- Soft layer between a drone's lithium battery pack and the stiff plate above it. It stops the pack sliding and keeps its thin wrapping off the screw heads.
- The plate is 46 x 148 mm, with a round-ended window of 23 x 110 mm along its middle; the pack is 46 mm wide and longer than the plate.
- Measured from the plate's centre, four screw heads stand out of it at (1.5, ±64.9) and (17.0, ±38.1). Each is 5.7 mm across and 1.7 mm high.
- Two 20 mm straps squeeze pack and plate together.
- The pack weighs 0.52 kg and hangs below the plate. A hard landing pulls it away from the plate with up to 15 N, against the straps. Rotor vibration is constant.
- It must stay on the plate when the pack is taken out.
- Yearly need: 20.

Self-adhesive foam answers both needs: it grips and cushions the pack, and stays on the plate during a battery change. A laser cuts it from sheet, so 20 a year need no die.

The pad covers the plate's full 46 x 148 mm, with 4 mm corner radii. It sticks to the border round the window, 11.5 mm wide at the sides and 19 mm at the ends. Over the window itself the adhesive's liner stays on, so that neither dust nor the straps stick there. The straps squeeze the foam, so it springs back and keeps its grip when a landing pulls the pack down.

The screw heads set the thickness. At 6 mm the foam stands 4.3 mm above them before the straps squeeze it. Four 6.6 mm holes give each head 0.45 mm all round, so the pad lies flat on the plate. The outermost holes still leave a rim of 2.7 mm.

The model, in FreeCAD:

```python
"""Battery pad."""

import math
import FreeCAD as App
import Part
from FreeCAD import Vector

ARMS = [30 + 60 * k for k in range(6)]
CLAMP_BOLTS = 31
OUTER_CLAMP = 103
PACK_X = 80
PACK_W = 46
TRAY_L = 148
PAD_T = 6


def polar(r, angle):
    return r * math.cos(math.radians(angle)), r * math.sin(math.radians(angle))


def turned(x, y, angle):
    c, s = polar(1, angle)
    return x * c - y * s, x * s + y * c


TRAY_HOLES = [(x - PACK_X, s * y) for x, y in (turned(OUTER_CLAMP, b * CLAMP_BOLTS / 2, ARMS[0]) for b in (1, -1)) for s in (1, -1)]

pad = Part.makeBox(PACK_W, TRAY_L, PAD_T, Vector(-PACK_W / 2, -TRAY_L / 2, 0))
pad = pad.makeFillet(4, [e for e in pad.Edges if e.BoundBox.ZLength > PAD_T / 2])
for x, y in TRAY_HOLES:
    pad = pad.cut(Part.makeCylinder(3.3, PAD_T + 2, Vector(x, y, -1)))  # room for the screw heads

result = pad
Part.show(result)
```
